A curtain robot hangs from a track's lower flange by two sprung stems; this is the left one. x outward from the robot's middle, y backward, z up, stem fully down; mm.

- Guide: x = 23.85 to 29.75, 12.3 wide about y = -1, up to z = 88.5. It lifts 25, then stops against ribs ending at z = 50.5. It lands at z = 23.
- Spring, 4.4 across, at x = 26.15, y = -1, from z = 24.5 to a fixed tongue at z = 85.5 that reaches x = 28.25. It presses the stem down with up to 45 N.
- Fixed ribs, 1 thick, at y = -5.1 and 3.1 reach x = 26.8.
- Front roller: 9.8 across, at x = 28.6, z = 115.2, y = -9.3 to -6.7, on a 2 mm rivet; 25 N upward while a hand drags the robot down, 7.5 N for as long as it hangs on the track. The flange, up to 16 wide, is centred on y = -5.5.
- Rear roller's slider: 6.8 × 6.4 × 20, from y = -14, on a 2 mm screw at x = 28.6, z = 100.5. It moves back 14 and goes in from the outer side. Its post, 4.8 × 2.8, rises through the head's roof from y = 2.6 to 5.4, and a spring 4.3 across, on the screw, presses it forward.
- Lid: 1.2 thick, flush with the head's outer side at x = 33.9. Two prongs with 0.55 mm barbs snap in at y = 19 to 20.7, and the screw holds it in front.
- 100,000 a year.

The roller's load decides the material. With 25 N about 7 mm from the middle of a post 4.8 × 2.8, the stress is 175 / 6.3 = 28 MPa. PC-ABS, which yields at 50 to 60 MPa, bears that for a moment but not for good: a lasting stress should stay under about 15 MPa. The lasting 7.5 N gives 7.5 × 7 / 6.3 = 8 MPa, which it bears.

A sharp corner between the post and the head's roof could double the 28 MPa to 56 and start a crack. That root therefore has a radius of 0.8 all round. On a post 2.8 thick, such a radius raises the stress only about 1.4 times: to 28 × 1.4 = 39 MPa for a moment, and to under 12 MPa for good. PC-ABS bears both.

Stem, head box and front post are one moulding, so no joint lies between the roller's post and the foot. It parts through the post, and side cores form the openings at its ends.

The stem is 12 × 5.6. A channel 4.8 wide, open toward the body, holds the spring on a foot 1.5 thick and lets the fixed tongue reach in. Two flutes clear the fixed ribs. Ears at the foot, 1.3 wide a side, meet the guides and end the lift.

The head is a box with 1.7 mm walls, open outward so the slider can be laid in. A bulkhead 1.3 thick under the post stiffens it and guides the screw. The rear wall has a hole through which the slider's spring and then the screw go in.

The part in build123d (millimetres):

```python
"""Left stem. It lies at negative x, so outward is toward -x here."""

from functools import cache
from build123d import *

DRAFT = 0.7  # degrees
ROOT = 0.5
PLAY = 0.15  # a side, between mouldings that slide
COVER_TOP = 88.5
STEM_Y = -1
STEM_WIDE = 12
NECK_X = (23.1, 30)
STEM_X, STEM_WEB, CHANNEL, FOOT_Z, FOOT_EAR = (24, 29.6), 1.2, 4.8, (23, 24.5), (1.3, 2.5)
FLUTE = 1.4
FLUTE_PITCH = 8.2
HEAD_X, HEAD_Y, HEAD_Z = (23.1, 33.9), (-24, 22), (95.4, 105.6)
HEAD_WALL = 1.7
HEAD_RIM = 1.2
LID_T = 1.2
HEAD_MID = sum(HEAD_Z) / 2
POST_X, POST_WIDE, POST_T, POST_OUT, TRACK_Y = 28.6, 4.8, 2.8, 10.9, -5.5  # POST_OUT: outer faces from the track's middle
AXLE_Z, AXLE_LONG, POST_EDGE, OPENING = 115.2, 7, 0.5, 14  # opens for the 16 mm flange of an I track
POST_ROOT = 0.8  # radius where the fixed post meets the roof
RIVET_D = 2
POST_Y = TRACK_Y + POST_OUT - POST_T  # front face of the sliding post
SHOE_Y = (-14, 6)
SHOE_FLOOR = 1.5
GATE_RELIEF = (3.6, 0.5)  # width and depth
BULKHEAD_Y, BULKHEAD_T = TRACK_Y - POST_OUT + POST_T / 2, 1.3  # under the fixed post
GUIDE_SCREW = (2, 42)
GUIDE_HEAD = (5.5, 0.5)
GUIDE_SEAT = HEAD_Y[1] - 0.5
LID_BARB, LID_BARB_X, LID_BARB_Y = 0.55, (32, 33), 19  # on the tip of each prong
PADDLE_KNEE = (35.2, 3.8)
POST_SPRING_Y = (SHOE_Y[0] + SHOE_FLOOR, GUIDE_SEAT)
POST_SPRING = (0.5, 4.3, 31, 48, POST_SPRING_Y[1] - POST_SPRING_Y[0])  # 0.375 N/mm: 5.2 N shut, 10.5 N wide open
CUT = Mode.SUBTRACT


def across(axis, at):
    return {"x": Plane.YZ.offset(at), "y": Plane.XZ.offset(-at), "z": Plane.XY.offset(at)}[axis]


def draw_out(sketch, axis, start, end, mode=Mode.ADD, draft=DRAFT):
    """Extrudes a sketch from start to end, narrowing by the draft."""
    extrude(sketch, abs(end - start), dir=Vector(*((end - start) * (axis == a) for a in "xyz")).normalized(), taper=draft, mode=mode)


def boss(axis, start, end, d, spots=((0, 0),), mode=Mode.ADD, draft=DRAFT):
    """Round bosses or holes, d across at start."""
    with BuildSketch(across(axis, start)) as circles:
        with Locations(*spots):
            Circle(d / 2)
    draw_out(circles.sketch, axis, start, end, mode, draft)


def pad(axis, start, end, us, vs, mode=Mode.ADD, draft=DRAFT, radius=0):
    """A rib or pocket that spans us by vs at start."""
    with BuildSketch(across(axis, start)) as outline:
        with Locations((sum(us) / 2, sum(vs) / 2)):
            Rectangle(abs(us[1] - us[0]), abs(vs[1] - vs[0]))
        if radius:
            fillet(outline.vertices(), radius)
    draw_out(outline.sketch, axis, start, end, mode, draft)


def inside_corners(part):
    """The edges along which two faces meet in a sharp hollow corner."""
    sides = {}
    for face in part.faces():
        for edge in face.edges():
            sides.setdefault(edge, []).append(face.normal_at(edge @ 0.5))
    hollow = [edge for edge, normals in sides.items() if normals[0].cross(normals[-1]).dot(edge % 0.5) < -0.4]
    return ShapeList(sorted(hollow, key=lambda edge: [round(v, 2) for v in edge @ 0.5]))


def about(middle, size):
    return middle - size / 2, middle + size / 2


def grown(span, by):
    return span[0] - by, span[1] + by


def post(outer, way, draft=0):
    """A roller post, whose outer face lies at y = outer and whose axle points along way."""
    inner, end, spot = outer + way * POST_T, outer + way * AXLE_LONG, [(POST_X, AXLE_Z)]
    with BuildPart(mode=Mode.PRIVATE) as upright:
        pad("y", outer, inner, about(POST_X, POST_WIDE), (HEAD_Z[1] - (HEAD_WALL / 2 if way > 0 else HEAD_WALL + 1), AXLE_Z), draft=0)
        boss("y", outer, inner, POST_WIDE, spot, draft=0)
        fillet(upright.faces().sort_by(Axis.Y)[-(way < 0)].edges().sort_by(Axis.Z)[1:], POST_EDGE)
        if way > 0:  # the fixed post's root is rounded onto a flat slab, which stays sunk just under the drafted roof
            pad("z", HEAD_Z[1] - 1, HEAD_Z[1] - 0.06, grown(about(POST_X, POST_WIDE), POST_ROOT + 0.2), grown((outer, inner), POST_ROOT + 0.2), draft=0)
            fillet(inside_corners(upright.part), POST_ROOT)
    add(upright.part)
    boss("y", inner, end, POST_WIDE, spot, draft=draft)
    boss("y", outer, end, RIVET_D + 0.15, spot, CUT, 0)


def head_room(mode=CUT):
    """The box's hollow, the rebate for its lid and the slot for the sliding post."""
    pad("x", HEAD_X[1], HEAD_X[0] + HEAD_WALL, grown(HEAD_Y, -HEAD_WALL), grown(HEAD_Z, -HEAD_WALL), mode, 0.6)
    pad("x", HEAD_X[1], HEAD_X[1] - LID_T, grown(HEAD_Y, -HEAD_RIM), grown(HEAD_Z, -HEAD_RIM), mode, 0)
    pad("x", HEAD_X[1], POST_X - POST_WIDE / 2 - PLAY, grown((POST_Y, POST_Y + POST_T + OPENING), 0.08), (HEAD_MID, HEAD_Z[1] + 1), mode, 0.6)


def gate_relief():
    """A groove in the box's floor, along which the scar of the slider's gate runs free."""
    wide, deep = GATE_RELIEF
    floor = HEAD_X[0] + HEAD_WALL
    pad("x", floor, floor - deep, (PADDLE_KNEE[1] - 1, PADDLE_KNEE[1] + OPENING + 1.8), about(HEAD_MID, wide), CUT, 30)


ON_GUIDE = [(POST_X, HEAD_MID)]


def rear_openings(mode=CUT):
    """The spring goes in through the rear wall, and the guide screw's head shuts the hole; two pockets take the lid's barbs."""
    wall = HEAD_Y[1] - HEAD_WALL - 0.3
    boss("y", HEAD_Y[1], GUIDE_SEAT, GUIDE_HEAD[0] + 0.2, ON_GUIDE, mode, 0)
    boss("y", GUIDE_SEAT, wall, POST_SPRING[1] + 0.2, ON_GUIDE, mode, 0)
    for s, z in zip((-1, 1), grown(HEAD_Z, -HEAD_RIM - 0.1)):
        pad("y", HEAD_Y[1], LID_BARB_Y - 0.2, (LID_BARB_X[0] - 0.1, LID_BARB_X[1] + 0.05), (z + s * (LID_BARB + 0.08), z - s * 1.1), mode, 0.55)


@cache
def make_right_stem():
    """Stem, head box and fixed post in one piece, parted through the post. It slides greased in its cover."""
    wide = about(STEM_Y, STEM_WIDE)
    with BuildPart() as stem:
        for end in HEAD_X:
            pad("x", POST_X, end, HEAD_Y, HEAD_Z, radius=0.6)
        fillet(stem.faces().sort_by(Axis.X)[0].edges(), 0.4)
        for end in NECK_X:
            pad("x", POST_X, end, wide, (COVER_TOP + 0.25, HEAD_Z[0] + 0.5))
        fillet(stem.edges().filter_by_position(Axis.X, *about(NECK_X[1], 0.01)).filter_by(Axis.Z), 0.9)
        for end in STEM_X:
            pad("x", POST_X, end, wide, (FOOT_Z[0], COVER_TOP + 0.8))
        pad("x", POST_X, STEM_X[0], grown(wide, FOOT_EAR[0]), (FOOT_Z[0], FOOT_Z[0] + FOOT_EAR[1]))
        for middle, size in ((STEM_Y, CHANNEL), *((y, FLUTE) for y in about(STEM_Y, FLUTE_PITCH))):
            pad("x", NECK_X[0], STEM_X[1] - STEM_WEB, about(middle, size), (FOOT_Z[1], HEAD_Z[0] - 0.3), CUT, 0.6)
        fillet(inside_corners(stem.part).filter_by(Axis.Z).filter_by_position(Axis.X, *about(STEM_X[1] - STEM_WEB, 0.01)), ROOT)
        head_room()
        pad("x", HEAD_X[0] + 1, HEAD_X[1] - LID_T, about(BULKHEAD_Y, BULKHEAD_T), grown(HEAD_Z, -1))
        fillet(inside_corners(stem.part).filter_by_position(Axis.Z, *grown(HEAD_Z, -HEAD_RIM - 0.1)).filter_by_position(Axis.X, HEAD_X[0], HEAD_X[1] - LID_T - 0.1), ROOT)
        gate_relief()
        boss("y", *about(BULKHEAD_Y, BULKHEAD_T), GUIDE_SCREW[0] + 0.15, ON_GUIDE, CUT, 0)
        rear_openings()
        post(TRACK_Y - POST_OUT, 1)
    return stem.part


right = make_right_stem()

with BuildPart() as left:
    add(mirror(right, about=Plane.YZ, mode=Mode.PRIVATE))

result = left.part
```
